A spraying quadcopter's front frame is a tray open below; this part closes it, carries on under the nose cover and holds the units that hang there, 1,000 a year. From the craft's centre on the frame's underside (mm, nose −y), the tray is a U with its beam at y −178 to −222, sides back to −76 between x ±116 and ±170.5 and 60 mm horns on the diagonals to radius 277, each with a pocket closed off by cross walls at radius 233 and 272, with M4 threads at (±30/±142, −217) and M5 leg screws passing at (±151.5, −96/−122); ahead of y −228 the cover's floor climbs 11°, its rim at half-widths 164, 138, 116 and 57 at y −226, −300, −321 and −331. Below hang two 0.36 kg pumps (M4, x ±72/±124, y −196), a flow meter (M3, ±28, −186) with 25 mm hose passages (±48, −200), and, measured up the slope, a camera (M3, ±8 at 46), 16 mm lead passages (±42 at 22), cover-screw access (±58 at 43) and nose screws (±25 at 95). It is hosed down daily.

Everything here lies on two planes 11° apart, so one sheet with one fold does it. I take 2 mm 5052-H32, which bends cold without cracking and resists spray; laser cutting needs no tool for the many holes. The fold has a 2.5 mm inside radius.

The outline follows the tray's underside, leaves the U open, and runs 1 to 3 mm past the cover's rim so that the edge is covered from below.

Pumps, meter and camera must come off from below while the tray stays shut. Their holes therefore take clinch nuts: 5.4 mm holes for M4 and 4.25 mm for M3. The usual M3 nut's shank measures up to 4.22 mm, so a 4.2 mm hole would be up to 0.02 mm too small to let it in. Lead and hose holes are sized for grommets, since a bare 2 mm edge would cut them, and the 10 mm access holes take rubber plugs. Six 5 mm holes drain the tray after washing. The four at (±129, −100) and (±140, −172) empty its beam and sides, but the cross walls keep them from the closed pockets in the two horns, which would hold water: each pocket has its own hole at (±179, −179).

CAD program (CadQuery, mm):

```python
"""Front belly. z = 0 is the sheet's underside, 2 mm below the frame's underside."""

from math import cos, radians, tan
import cadquery as cq


def cosd(angle):
    return cos(radians(angle))


def tand(angle):
    return tan(radians(angle))


SIDES = (-1, 1)
CLEAR = {3: 3.4, 4: 4.5, 5: 5.5, 6: 6.2}
ROOT_R = 277
RAIL_X = 164
RAIL_W = 25
RAIL_MID = RAIL_X - RAIL_W / 2
FOOT_SCREW_Y = (96, 122)
CHEEK_X = 170.5
BAY_X, BLOCK_END, BEAM_IN, BEAM_OUT, BAY_CORNER, TOE_X = 116, 76, 178, 222, 16, 128
HORN_W = 60
BEAM_Y = (BEAM_IN + BEAM_OUT) / 2
PORT_D = 25
BELLY_SCREWS = [(s * x, -(BEAM_OUT - 5)) for s in SIDES for x in (30, 142)]
SHEET, SHEET_BEND, SHEET_K, BELLY_BEND_Y, NOSE_SLOPE = 2, 2.5, 0.43, 228, 11
GROMMET_X, GROMMET_AHEAD, GROMMET_D, PLUG_D, DRAIN_D = 42, 22, 16, 10, 5
DRAINS = [(s * x, -y) for s in SIDES for x, y in ((129, 100), (140, 172), (179, 179))]  # the last pair empties the horns' closed pockets
COVER_BACK = 106
NOSE_Y = 331
FRONT_BOSSES = [(s * x, -y) for s in SIDES for x, y in ((100, 123), (58, 270))]
PUMP_X = 98
CAMERA_AHEAD = 46
HANGER_Y = -196
METER_SCREW_X = 28
METER_SCREW_Y = -186
METER_OUT_X = 48
CAMERA_SCREW_X = 8
NOSE_SCREW_X = 25
NOSE_SCREW_AHEAD = 95


def symmetric(half):
    """An outline from its half on the +x side."""
    return half + [(-x, y) for x, y in reversed(half) if x]


def on_diagonal(r, aside, side=1):
    """Plan position at radius r on a front arm's line; aside counts outward and to the rear."""
    return side * (r + aside) * cosd(45), (aside - r) * cosd(45)


HOOD_PLAN = [(0, -NOSE_Y), (57, -NOSE_Y), (116, -321), (138, -300), (164, -226), (168, -COVER_BACK)]


def bay_side():
    """The tray's outline from the horn along the cheek, round the toe and back to the beam."""
    return [(CHEEK_X, HORN_W / 2 / cosd(45) - CHEEK_X), (CHEEK_X, -BLOCK_END), (TOE_X, -BLOCK_END), (BAY_X, -BLOCK_END - BAY_CORNER),
            (BAY_X, BAY_CORNER - BEAM_IN), (BAY_X - BAY_CORNER, -BEAM_IN)]


SETBACK = SHEET_BEND + SHEET


def allowance(angle):
    return radians(angle) * (SHEET_BEND + SHEET_K * SHEET)


def fold_up(flat, start, angle, width):
    """Bends the front of a flat blank upward about a line parallel to x; the bend begins at start and runs toward -y."""
    def beyond(y):
        return cq.Workplane("XY").box(1000, 500, 4 * SHEET).translate((0, y - 250, 0))
    end = start - allowance(angle)
    bend = (
        cq.Workplane("XZ", origin=(0, start, 0))
        .moveTo(0, SHEET / 2)
        .rect(width, SHEET)
        .revolve(angle, (0, SETBACK, 0), (-1, SETBACK, 0))
    )
    nose = (
        flat.intersect(beyond(end))
        .translate((0, start - end, 0))
        .rotate((0, start, SETBACK), (-1, start, SETBACK), angle)
    )
    return flat.cut(beyond(start)).union(bend).union(nose)


CLINCH = {3: (4.25, 6.3, 1.5), 4: (5.4, 7.9, 2)}  # hole, body, height
NOSE_FOLD_Y = SHEET_BEND * tand(NOSE_SLOPE / 2) - BELLY_BEND_Y
NOSE_FLAT_Y = NOSE_FOLD_Y - allowance(NOSE_SLOPE) + SHEET_BEND * tand(NOSE_SLOPE / 2)
HANGER_SCREWS = [(s * PUMP_X + t * 26, HANGER_Y) for s in SIDES for t in SIDES]
METER_SCREWS = [(s * METER_SCREW_X, METER_SCREW_Y) for s in SIDES]
HOSE_PORTS = [(s * METER_OUT_X, -BEAM_Y) for s in SIDES]
NOSE_PLUGS = [(x, (-y - BELLY_BEND_Y) / cosd(NOSE_SLOPE)) for x, y in FRONT_BOSSES[1::2]]


def belly_flat(apron, holes):
    """Closes the tray from below, and carries on under the nose cover."""
    half = apron + [(apron[-1][0], -BEAM_OUT), on_diagonal(ROOT_R - 1, 2 - HORN_W / 2), on_diagonal(ROOT_R - 1, HORN_W / 2), *bay_side()]
    holes = holes + [(CLEAR[4], BELLY_SCREWS), (CLEAR[5], [(s * RAIL_MID, -y) for s in SIDES for y in FOOT_SCREW_Y]), (DRAIN_D, DRAINS)]
    blank = cq.Workplane("XY").polyline(symmetric(half)).close().extrude(SHEET).edges("|Z").fillet(2)
    return pierced(blank, holes)


def pierced(flat, holes):
    for d, spots in holes:
        flat = flat.cut(cq.Workplane("XY").pushPoints(spots).circle(d / 2).extrude(SHEET))
    return flat


def front_belly_flat():
    def ahead(x, distance):
        return [(s * x, NOSE_FLAT_Y - distance) for s in SIDES]
    holes = [(CLINCH[4][0], HANGER_SCREWS), (CLINCH[3][0], METER_SCREWS + ahead(CAMERA_SCREW_X, CAMERA_AHEAD)), (GROMMET_D, ahead(GROMMET_X, GROMMET_AHEAD)),
             (3.2, ahead(NOSE_SCREW_X, NOSE_SCREW_AHEAD)), (PLUG_D, ahead(*NOSE_PLUGS[1])), (PORT_D, HOSE_PORTS)]
    apron = [(x + 1, y - 3) for x, y in HOOD_PLAN[1:4]] + [(RAIL_X + 1, -BELLY_BEND_Y - 6)]
    return belly_flat(apron, holes)


def make_front_belly():
    return fold_up(front_belly_flat(), NOSE_FOLD_Y, NOSE_SLOPE, 2 * (RAIL_X + 1))


result = make_front_belly()
```
